A planter's water tank, moulded in ABS, needs a permanent, tight cover that also carries the tank and the battery; 50,000 a year. With z from the tank's rim and x, y from the pot's axis, the rim is a cross with 1.2 mm walls, reaching 42 mm left, 37 right, 47.7 forward and 33.5 back, plus a 22.4 mm wide channel with its round end centred at y 42.3, and it hangs from four posts with 1.8 mm pilots at (±31.5, −41) and (±37, 32), level with the rim. A ridge 0.35 mm high along the middle of the rim melts in the ultrasonic weld. The rim is notched round the case's four towers, which are 8.5 mm thick here and stand at (±28.5, ±28). The 2.2 mm screws in the front posts also hold the feet of the carrier for the display and the main board, and the board's lower edge is at z 5. A 55.8 mm pot passes through the middle, the foot of its well ends at z 4 on a foam ring of 56.6/62.6 mm that is 3 mm thick and wants a third of squeeze, a 12 mm filling spout with a 12 × 1.5 mm O-ring comes down at y 42.3 to z 1, a 52 × 10 × 34 mm pouch cell of 38 g stands at the right, and 0.8 mm leads cross the top.

The cover has to be welded to an ABS tank, so it is ABS too, and injection-moulded with all its seats in two plain mould halves.

The plate is 2 mm thick, which leaves exactly 2 mm for the 3 mm foam ring under the well. A 1.5 mm high wall keeps the ring in place. A lip under the plate fits inside the tank's walls and locates the lid for welding. Four ears reach out to the posts.

The spout's neck has a bore of 14.4 mm, so the 1.5 mm cord is squeezed to 1.2 mm. Its mouth is flared to let the O-ring in.

The cell gets an upright plate, 40 mm long and 31 mm high with two gussets, to which its broad face is taped. The other face stays free to swell. End stops stand 53.5 mm apart, 0.75 mm from each end of the cell. Small combs with 1.1 mm slots hold the leads.

CAD program (CadQuery, mm):

```python
"""Tank lid. The tank's rim, z 0 in the brief, is at z = 26.5 here (TANK_TOP); x and y are as in the brief."""

import math
import cadquery as cq

PLAY = 0.15  # between moulded pieces
DRAFT = 0.6  # on ribs and bosses
CLEAR_D = 2.5
TOWER_X = 28.5
TOWER_Y = 28
TOWER_DRAFT = 0.55
RIB_T = 1.2
TANK_LEFT = 42
TANK_RIGHT = 37
TANK_FRONT = 47.7
TANK_BACK = 33.5
TANK_NOTCH_R = 4.7  # round each tower
TANK_CORNERS = (14.5, 8, 4.5)  # front, sides and back
TANK_EDGE_R = 3
TANK_WALL = 1.2
TANK_TOP = 26.5
CHANNEL_W = 22.4
LID_T = 2
DECK_Z = TANK_TOP + LID_T
LID_EAR_W = 6.4
LID_FRONT_SCREWS = [(x, -41) for x in (-31.5, 31.5)]  # they hold the carrier too
LID_BACK_SCREWS = [(x, 32) for x in (-37, 37)]
GASKET_D = (56.6, 62.6)
GASKET_SEAT_H = 1.5
COMB_SLOT = 1.1
POWER_COMBS = [(-36, y) for y in (-8, 8)]
POWER_COMB_H = 6
CHEEK_COMBS = [(x, -35.2) for x in (-27, 27)]  # under the main board's edge
LEVEL_COMB = (16, -40)
SENSOR_COMB_H = 2.4
SPOUT_Y = 42.3
SPOUT_D = 12  # takes an O-ring 12 x 1.5
NECK_MOUTH = (0.4, 1.2)  # width and depth of the lead-in for the O-ring
ORING_CORD = 1.5
NECK_BORE = SPOUT_D + 1.6 * ORING_CORD
NECK_D = 17
NECK_TOP = 33.5
GROOVE_Z = (29.5, 31.6)
CELL = (52, 10, 34)  # with its protection board
CELL_PLATE = (40, 1.5, 31)  # length, thickness at the foot and height
CELL_PLATE_X = GASKET_D[1] / 2
CELL_GUSSETS = (-18, 18)
CELL_SHELF = (33.4, 42)  # from and to
CRADLE_H = 12
CRADLE_T = 1.5
CRADLE_PLAY = 0.75  # at each end of the cell


def tan(degrees):
    return math.tan(math.radians(degrees))


def taper(d, h, angle=DRAFT):
    """A round pin, d across at z = 0, that grows by its draft up to h (down, if h is negative)."""
    far = d / 2 + abs(h) * tan(angle)
    return cq.Workplane(obj=cq.Solid.makeCone(d / 2, far, abs(h), cq.Vector(0, 0, 0), cq.Vector(0, 0, h)))


def oring_seat(floor, top):
    """The bore that an O-ring lies in, with its lead-in, between two heights."""
    width, depth = NECK_MOUTH
    mouth = cq.Solid.makeCone(NECK_BORE / 2, NECK_BORE / 2 + width, depth, cq.Vector(0, 0, top - depth))
    return taper(NECK_BORE - 0.02, top - floor).translate((0, 0, floor)).union(cq.Workplane(obj=mouth))


def tank_plan(inset=0):
    x, y = TOWER_X - TANK_NOTCH_R - inset, TOWER_Y - TANK_NOTCH_R - inset
    front, side, back = (radius - inset for radius in TANK_CORNERS)
    corners = []
    for way, reach in ((1, TANK_RIGHT - inset), (-1, TANK_LEFT - inset)):
        notch = TANK_NOTCH_R + inset
        half = [(x, inset - TANK_FRONT, front), (x, -y, notch), (reach, -y, side), (reach, y, side), (x, y, notch), (x, TANK_BACK - inset, back)]
        corners += [(way * across, along, radius) for across, along, radius in half[::way]]
    points = [corner[:2] for corner in corners]
    plan = cq.Sketch().polygon(points + points[:1])
    for across, along, radius in corners:
        plan = plan.reset().vertices(cq.selectors.NearestToPointSelector((across, along, 0))).fillet(radius)
    return plan.reset()


def rounded(width, height, radius, places):
    """Rectangles with rounded corners, centred on the places."""
    return cq.Sketch().push(places).rect(width, height).reset().vertices().fillet(radius).reset()


hole, seat = (d / 2 for d in GASKET_D)
length, thick, high = CELL_PLATE
cradle = CELL[0] / 2 + CRADLE_PLAY
shelf_x, shelf_w = sum(CELL_SHELF) / 2, CELL_SHELF[1] - CELL_SHELF[0]
rim = cq.Workplane("XY", origin=(0, 0, TANK_TOP))
deck = cq.Workplane("XY", origin=(0, 0, DECK_Z))

lid = rim.placeSketch(tank_plan()).extrude(LID_T)
channel = (
    rim.moveTo(-CHANNEL_W / 2, TANK_BACK - 2 * TANK_EDGE_R)
    .lineTo(CHANNEL_W / 2, TANK_BACK - 2 * TANK_EDGE_R)
    .lineTo(CHANNEL_W / 2, SPOUT_Y)
    .threePointArc((0, SPOUT_Y + CHANNEL_W / 2), (-CHANNEL_W / 2, SPOUT_Y))
    .close()
    .extrude(LID_T)
)
lid = lid.union(channel)
lid = lid.union(rim.placeSketch(rounded(shelf_w, 2 * (cradle + CRADLE_T + 0.5), 0.5, [(shelf_x, 0)])).extrude(LID_T))
lid = lid.union(rim.moveTo(shelf_x - shelf_w, 0).rect(2 * shelf_w, 2 * (TOWER_Y - TANK_NOTCH_R) - 1).extrude(LID_T))
ear_x, ear_y = LID_FRONT_SCREWS[1]
lid = lid.union(rim.moveTo(0, ear_y).slot2D(2 * ear_x + LID_EAR_W, LID_EAR_W).extrude(LID_T))
cheek_y = CHEEK_COMBS[1][1] + COMB_SLOT / 2 + RIB_T + 0.3
lid = lid.union(
    rim.placeSketch(rounded(2 * CHEEK_COMBS[1][0] + 5, LID_EAR_W, 1, [(0, cheek_y - LID_EAR_W / 2)])).extrude(LID_T)
)
for x, y in LID_BACK_SCREWS:
    lid = lid.union(rim.moveTo(x, y / 2).slot2D(y + LID_EAR_W, LID_EAR_W, 90).extrude(LID_T))
lid = lid.cut(rim.circle(hole).extrude(LID_T))
lid = lid.cut(rim.pushPoints(LID_FRONT_SCREWS + LID_BACK_SCREWS).circle(CLEAR_D / 2).extrude(LID_T))

# the lip that locates it in the tank for welding
lip = (
    rim.placeSketch(tank_plan(TANK_WALL + PLAY)).extrude(-1.2)
    .cut(rim.placeSketch(tank_plan(TANK_WALL + PLAY + RIB_T)).extrude(-1.2))
    .cut(rim.moveTo(0, TANK_BACK).rect(CHANNEL_W, 2 * TANK_EDGE_R + 2).extrude(-1.2))
)
lid = lid.union(lip)

# the gasket's seat, tied to the neck
tie = SPOUT_Y - NECK_BORE / 2
gasket_seat = (
    deck.circle(seat + RIB_T).extrude(GASKET_SEAT_H)
    .union(deck.moveTo(0, tie / 2).rect(NECK_D / 2, tie).extrude(GASKET_SEAT_H))
    .cut(deck.circle(seat).extrude(GASKET_SEAT_H))
)
lid = lid.union(gasket_seat)

# the plate that carries the cell, and keeps the well off it
lid = lid.union(deck.moveTo(CELL_PLATE_X + thick / 2 + 0.1, 0).rect(thick, length).extrude(high, taper=TOWER_DRAFT))
lid = lid.union(
    deck.pushPoints([(CELL_PLATE_X - 1, y) for y in CELL_GUSSETS]).rect(3.6, thick).extrude(high - 8, taper=DRAFT)
)

# a stop at each end of the cell
stops = [(shelf_x, side * (cradle + CRADLE_T / 2)) for side in (-1, 1)]
lid = lid.union(deck.placeSketch(rounded(shelf_w - 1, CRADLE_T, 0.6, stops)).extrude(CRADLE_H, taper=DRAFT))

# combs that hold the leads
for places, turn, height in ((POWER_COMBS, 0, POWER_COMB_H), (CHEEK_COMBS, 90, SENSOR_COMB_H), ([LEVEL_COMB], 0, SENSOR_COMB_H)):
    comb = (
        deck.pushPoints([(side * (COMB_SLOT + RIB_T) / 2, 0) for side in (-1, 1)])
        .rect(RIB_T, 3)
        .extrude(height, taper=DRAFT)
        .rotate((0, 0, 0), (0, 0, 1), turn)
    )
    for x, y in places:
        lid = lid.union(comb.translate((x, y, 0)))

lid = lid.union(taper(NECK_D, NECK_TOP - DECK_Z, -DRAFT).translate((0, SPOUT_Y, DECK_Z)))
lid = lid.cut(taper(SPOUT_D + 2 * PLAY, GROOVE_Z[0] - TANK_TOP, 1).translate((0, SPOUT_Y, TANK_TOP)))
lid = lid.cut(oring_seat(GROOVE_Z[0], NECK_TOP).translate((0, SPOUT_Y, 0)))

result = lid
```
